- Seals the emptying door of a robot vacuum's dust bin, so that suction isn't lost and dust doesn't leak when the bin is carried.
- Datum: centre of the bin's opening, seen square to the door.
- The opening is 119.3 wide and 43.0 mm high, in a flat frame. Floor and ceiling of the door's recess are 48.6 mm apart.
- The hinge's knuckle starts 64.7 mm to one side of the centre.
- With the door shut, the gap between door and frame is 2.3 mm at 7 mm above the centre, narrowing to 2.0 at the bottom and 2.1 at the top.
- A small plastic clip, opened with a thumb, holds the door at the side away from the hinge.
- Up to 2,200 Pa of suction inside the bin. Fine dust.
- 100,000 a year, opened perhaps daily.

A small clip has to hold the door against the gasket, so softness comes first. I take a soft polyurethane foam that pushes back with about 10 kPa. The ring's area is 1,054 mm², so it loads the door with about 10 N. A solid rubber ring would need far more, and it wouldn't follow a gap that varies by 0.3 mm.

The foam is 3 mm thick. It is squeezed by a quarter where the gap is widest and by a third at the bottom, so it touches all round. Suction helps, since it pulls the door shut.

It is die cut from self-adhesive sheet as one frame, without joints at the corners. The window matches the opening, 119.3 x 43.0 mm, so no ledge collects dust. Outside it is 128.3 x 48.2 mm. That gives 4.5 mm of width at the sides but only 2.6 mm above and below, where the recess allows no more. Those narrow runs must be stuck on with care.

The part in CadQuery (millimetres):

```python
"""Door gasket."""

import cadquery as cq

WALL = 2.5
PLAY = 0.2
TOP = 73.6
DECK = TOP - WALL
STEP = DECK - 1.7
EAVE = STEP - 2.2
BELLY = 10
HULL_WALL = 3.3
FLOOR = BELLY + HULL_WALL
BIN_FOOT = FLOOR
BIN_TOP = EAVE - 0.3
BIN_FLOOR, BIN_CEILING = BIN_FOOT + WALL, BIN_TOP - WALL
FOAM_T = 3
JAMB_Y = (-24.8, 94.5)
SILL = 2.8

DOOR_GASKET_WINDOW = (JAMB_Y[1] - JAMB_Y[0], BIN_CEILING - BIN_FLOOR - 2 * SILL)
DOOR_GASKET = (DOOR_GASKET_WINDOW[0] + 9, BIN_CEILING - BIN_FLOOR - 2 * PLAY)

gasket = (
    cq.Workplane("XY")
    .rect(*DOOR_GASKET)
    .rect(*DOOR_GASKET_WINDOW)
    .extrude(FOAM_T)
)

result = gasket
```
